Welding current must never find its way from the torch into the robot, so this flange goes between the arm's tool face and the torch's metal collision mount, 76 mm across. Seen from the mount's side about the common axis, the tool face has a 31.5 mm bore, four M6 threads at 0°, 90°, 180° and 270° on a 50 mm circle and a 6 mm dowel at 45°; the mount has four M5 screws at (±13, ±27) mm reaching in by 10 mm, a 31.4 mm spigot 4 mm high and, at 225° on the 50 mm circle, a 6.03 mm hole for a 6 mm dowel that is pressed into this flange. A 16 mm torch cable and a 4 mm lead beside it pass through the middle, tilt reaches 74 N m, and 150 are built a year.

One through-bolt would bridge the insulation, so each side gets its own screws and dowel. Phenolic laminate insulates, is stiff and takes threads; it is turned from rod, then drilled and tapped.

The body is 76 mm across and 17 mm thick. M6 screws fasten it to the arm, with heads and washers sunk 9.5 mm deep. They end 1.9 mm below the face, clear of the mount's metal. The M5 holes stop 4.4 mm short of the arm's face, and the same 4.4 mm separates them from the nearest M6 seat.

In the worst direction the tilt pulls 74 / (2 × 0.026) = 1.4 kN on each M5. Over 10 mm of thread that is about 10 MPa in shear.

A 4 mm spigot centres it in the arm, and a 5 mm deep recess centres the mount. The 26 mm bore just passes the cable with its lead, which need 25 mm.

The model, in build123d:

```python
"""Insulating flange. The origin is the centre of the face toward the mount, and +z points to the arm, so y as seen from the mount's side is -y here."""

import math
from collections import namedtuple
from build123d import *

STOCK = 3
LEAD = 0.5
PLAY = 0.04
PITCH = {3: 0.5, 4: 0.7, 5: 0.8, 6: 1, 8: 1.25, 10: 1.5, 12: 1.75, 16: 2, 32: 1.5}  # M32 x 1.5 is the gland thread of EN 60423
CLEAR = {3: 3.4, 4: 4.5, 5: 5.5, 6: 6.6, 8: 9, 10: 11, 12: 13.5, 16: 18}


def top(z, x=0, y=0):
    return Plane((x, y, z), (1, 0, 0), (0, 0, 1))


def under(z, x=0, y=0):
    return Plane((x, y, z), (1, 0, 0), (0, 0, -1))


def polar(r, angle, x=0, y=0):
    return x + r * math.cos(math.radians(angle)), y + r * math.sin(math.radians(angle))


def bolt_circle(d, count, start=0):
    return [polar(d / 2, start + 360 * k / count) for k in range(count)]


def corners(w, h, x=0, y=0):
    return [(x + i * w / 2, y + j * h / 2) for i in (-1, 1) for j in (-1, 1)]


def from_below(points):
    return [(x, -y, *r) for x, y, *r in points]


def outline(*points):
    """A face through corners (x, y) or (x, y, radius), counter-clockwise."""
    spots, runs = [Vector(p[0], p[1]) for p in points], []
    for k, spot in enumerate(spots):
        a, b = (spots[k - 1] - spot).normalized(), (spots[(k + 1) % len(spots)] - spot).normalized()
        if len(points[k]) > 2 and points[k][2]:
            r, half = points[k][2], math.acos(a.dot(b)) / 2
            runs.append([spot + a * (r / math.tan(half)), spot + (a + b).normalized() * (r / math.sin(half) - r), spot + b * (r / math.tan(half))])
        else:
            runs.append([spot])
    return closed(runs)


def closed(runs):
    """Corners and three-point arcs, joined by straight lines."""
    edges = []
    for run, following in zip(runs, runs[1:] + runs[:1]):
        if len(run) == 3:
            edges.append(Edge.make_three_point_arc(*run))
        if (following[0] - run[-1]).length > 1e-6:
            edges.append(Edge.make_line(run[-1], following[0]))
    return Face(Wire(edges))


def disc(d, x=0, y=0):
    return Face(Wire.make_circle(d / 2, top(0, x, y)))


def pad(plane, shape, height, taper=0, mode=Mode.ADD):
    extrude(plane * shape, height, dir=plane.z_dir, taper=taper, mode=mode)


def cut(plane, shape, height):
    pad(plane, shape, height, mode=Mode.SUBTRACT)


def turned(profile, plane=Plane.XY, mode=Mode.ADD):
    """Revolves corners (radius, height) about the plane's normal."""
    revolve(plane.location * (Plane.XZ * outline(*profile)), Axis(plane.origin, plane.z_dir), mode=mode)


def pierce(plane, points, d, depth):
    """Round holes from the plane down into the piece."""
    extrude([plane * disc(d, *p) for p in points], depth, dir=-plane.z_dir, mode=Mode.SUBTRACT)


Facing = namedtuple("Facing", "plane shape stock", defaults=(STOCK,))
Pocket = namedtuple("Pocket", "plane shape depth")
Bore = namedtuple("Bore", "plane d depth lead", defaults=(LEAD,))
Spigot = namedtuple("Spigot", "plane d depth stock")  # milled round the outside
BackFacing = namedtuple("BackFacing", "plane d depth")  # cut through a bore, on the far side of a wall; its normal points the way that the cutter leaves
Drilled = namedtuple("Drilled", "plane points d depth")
Sunk = namedtuple("Sunk", "plane points d depth")
Reamed = namedtuple("Reamed", "plane points d depth")
Tapped = namedtuple("Tapped", "plane points d depth through spare", defaults=(False, 2))  # spare: pitches drilled past the tap in a blind hole


def tap_drill(thread):
    """Diameter and depth of the hole that a thread is tapped in."""
    return thread.d - PITCH[thread.d], thread.depth + (0 if thread.through else thread.spare * PITCH[thread.d])


def machine(features):
    for f in features.values():
        if isinstance(f, Facing):
            cut(f.plane, f.shape, f.stock + 1)
        elif isinstance(f, Pocket):
            cut(f.plane, f.shape, -f.depth)
        elif isinstance(f, Spigot):
            turned([(f.d / 2, -f.depth), (f.d / 2 + f.stock, -f.depth), (f.d / 2 + f.stock, 0), (f.d / 2, 0)], f.plane, Mode.SUBTRACT)
        elif isinstance(f, BackFacing):
            cut(f.plane, disc(f.d), -f.depth)
        elif isinstance(f, Bore):
            mouth = [(f.d / 2, -f.lead), (f.d / 2 + f.lead, 0)] if f.lead else [(f.d / 2, 0)]
            turned([(0, -f.depth), (f.d / 2, -f.depth), *mouth, (0, 0)], f.plane, Mode.SUBTRACT)
        else:
            pierce(f.plane, f.points, f.d, f.depth)
            if isinstance(f, Tapped) and not f.through:
                pierce(f.plane, f.points, *tap_drill(f))


FLANGE_BORE = 31.5
TOOL_SCREWS = bolt_circle(50, 4)
TOOL_DOWEL = polar(25, 45)
MOUNT_D = 76
INSULATOR_T = 17
MOUNT_BORE = 26
MOUNT_SPIGOT = 4
MOUNT_SCREWS = corners(26, 54)
MOUNT_DOWEL = polar(25, 225)
INSULATOR_GRIP = 7.5
INSULATOR_CUTS = {  # flange and mount each have their own screws and dowel, so that no metal joins the torch to the arm
    "screw holes": Drilled(under(0), TOOL_SCREWS, CLEAR[6], INSULATOR_T),
    "screw seats": Sunk(under(0), TOOL_SCREWS, 12.5, INSULATOR_T - INSULATOR_GRIP),
    "mount threads": Tapped(under(0), MOUNT_SCREWS, 5, 11),
    "mount dowel hole": Reamed(under(0), [MOUNT_DOWEL], 6, 7),
    "flange dowel hole": Reamed(top(INSULATOR_T), from_below([TOOL_DOWEL]), 6.03, 7),
}


def insulating_flange_blank():
    r, bore, pilot, high = MOUNT_D / 2, MOUNT_BORE / 2, FLANGE_BORE / 2, INSULATOR_T + MOUNT_SPIGOT
    with BuildPart() as blank:
        turned([(pilot + LEAD, 0), (r - 1, 0), (r, 1), (r, INSULATOR_T - 1), (r - 1, INSULATOR_T), (pilot - PLAY, INSULATOR_T), (pilot - PLAY, high - LEAD), (pilot - PLAY - LEAD, high),
                (bore, high), (bore, MOUNT_SPIGOT + 1), (pilot, MOUNT_SPIGOT + 1), (pilot, LEAD)])
    return blank.part


with BuildPart() as flange:
    add(insulating_flange_blank())
    machine(INSULATOR_CUTS)

result = flange.part
```
